Please design the link that joins two groups of three lithium cells in series in a mower's battery. It carries 23 A in use and 45 A at peak, and also brings the voltage between the groups to a monitoring board.

The six cell ends lie in one plane, z = 0, with z pointing away from the cells. Their centres are at x = ±11.3 and y = −22.6, 0 and 22.6 mm; each cell is 21.4 mm across. The board lies square to that plane. Its upper face is at y = −38.8, and it ends at z = 3. The case wall is at z = 5.5. The next cells have another potential, so stay within x = ±20.

The mower shakes, and the cells must not pull on the board's joint more than they have to. The pack is sealed and dry. We need 100,000 a year.

The current crosses from one column of cells to the other, so width counts. A copper plate 55.2 mm high and 0.3 mm thick gives 16.6 mm² of section: 2.7 A/mm² at 45 A. Over 22.6 mm that is about 23 µΩ, or 0.05 W.

The plate reaches 5 mm past the cell centres on every side, which leaves copper round each weld. At 32.6 mm wide it stays well inside the room beside the next cells. Laser welding suits copper, whose low resistance makes spot welding hard.

A flat plate is not safe on the three positive ends. It lies across their rims, which belong to the negative can, and only the cell's thin sleeve keeps them apart: if that chafes or melts, the strap shorts the cell. So the plate stands 0.2 mm off the cells, and at all six welds a dimple 6 mm wide and 0.2 mm deep reaches down to them. The battery's designer is asked to fill the gap on each positive end with an insulating ring 0.2 mm thick, 20 mm across with a 10 mm hole. The strap must not be welded on without these rings, since a plate that is pressed down could still touch the rim.

A tail 3 mm wide runs down to the board and only carries the monitor's small current. At its end a foot 7 mm wide turns outward to z = 2.4, just short of the board's edge, and is soldered flat. The thin tail can bend a little when the cells move along z. A straight tail as wide as the foot is stiff up, down and sideways: lengthwise, 2.1 mm² of copper 11 mm long pulls with about 20 N for each thousandth of a millimetre, and the solder bears that. So the tail is narrow, and bows outward by 2 mm, to z = 2.5.

Lengthwise the bow bends instead of stretching. Its stiffness is E × I, divided by the squared distance from its mean line summed along the strip, here about 8 mm³. With I = 3 × 0.3³ / 12 = 0.0068 mm⁴, that is 117,000 × 0.0068 / 8 = 100 N/mm, or 0.1 N for each thousandth of a millimetre. Sideways I is 0.3 × 3³ / 12 = 0.675 mm⁴, and 10.2 mm of tail takes at most 12 × 117,000 × 0.675 / 10.2³ = 890 N/mm, or 0.9 N.

At 100,000 a year the strap is blanked, dimpled and bent in one run on a multi-slide, from strip.

The model, in CadQuery:

```python
"""Wide strap. Joins the ends of two columns of cells; its foot is soldered to the pack's board."""

import math
import cadquery as cq

CELL_PITCH = 22.6
CELL_Z = 47
STRAP_T = 0.3
PACK_BOARD_Z = 6.6
BOARD_T = 1.6
STRAP_TAIL, STRAP_FOOT, STRAP_SOLE = (3, 2), (7, 2.4), PACK_BOARD_Z + BOARD_T - CELL_Z  # the tail's width and bow; the foot's width, and the z where it ends
STRAP_DIMPLE = (6, 0.2)  # width and depth; the depth is also the room for the insulating rings


def loop(workplane, corners):
    """A closed wire through corners (x, y, radius), each rounded by its radius; the first is sharp."""
    path = workplane.moveTo(*corners[0][:2])
    for before, (x, y, radius), after in zip(corners, corners[1:], [*corners[2:], corners[0]]):
        if not radius:
            path = path.lineTo(x, y)
            continue
        at = cq.Vector(x, y)
        back, on = (cq.Vector(*before[:2]) - at).normalized(), (cq.Vector(*after[:2]) - at).normalized()
        half = back.getAngle(on) / 2
        reach = radius / math.tan(half)
        start, end = at + back * reach, at + on * reach
        middle = at + (back + on).normalized() * (radius / math.sin(half) - radius)
        path = path.lineTo(start.x, start.y).threePointArc((middle.x, middle.y), (end.x, end.y))
    return path.close()


def whole(half):
    return [*half, *((-x, y, r) for x, y, r in reversed(half))]


def strap_outline(columns, sole):
    """The plate, its narrow tail and the wider foot, which runs on past the sole."""
    half, top = (columns - 1) * CELL_PITCH / 2 + 5, CELL_PITCH + 5
    tail, foot = STRAP_TAIL[0] / 2, STRAP_FOOT[0] / 2
    return whole([(foot, sole - 1, 0), (foot, sole + 1, 0), (tail, sole + 1, 0.5), (tail, -top, 0.6), (half, -top, 0.8), (half, top, 2)])


columns = 2

t, sole, end = STRAP_T, STRAP_SOLE, STRAP_FOOT[1]
r, lift = STRAP_DIMPLE[0] / 2, STRAP_DIMPLE[1]
crest = lift + STRAP_TAIL[1]
welds = cq.Workplane("XY").rarray(CELL_PITCH, CELL_PITCH, columns, 3)
# side view of the face toward the cells: the plate, the bow that spares the solder, and the foot
under = [(40, lift, 0), (sole + 10, lift, 1), (sole + 8, crest, 1), (sole + 4, crest, 1), (sole + 2, lift, 1), (sole, lift, 2 * t), (sole, end, 0)]
# the other face, from the foot back to the plate
bend = t * math.tan(math.radians(45 / 2))
over = [
    (sole + t, end, 0),
    (sole + t, lift + t, 0.4),
    (sole + 2 - bend, lift + t, 1 - t),
    (sole + 4 - bend, crest + t, 1 + t),
    (sole + 8 + bend, crest + t, 1 + t),
    (sole + 10 + bend, lift + t, 1 - t),
    (40, lift + t, 0),
]
sheet = loop(cq.Workplane("YZ"), [*under, *over]).extrude(50, both=True)
strap = loop(cq.Workplane("XY", origin=(0, 0, -1)), strap_outline(columns, sole)).extrude(5).intersect(sheet)

# the dimples, which reach down to the cells
dimple = cq.Solid.makeCone(r, r + t, t)
hollow = cq.Solid.makeCone(r - t / 2, r + t / 2, t, pnt=cq.Vector(0, 0, t))
strap = strap.union(welds.eachpoint(lambda place: dimple.moved(place)))
strap = strap.cut(welds.eachpoint(lambda place: hollow.moved(place)))

result = strap
```
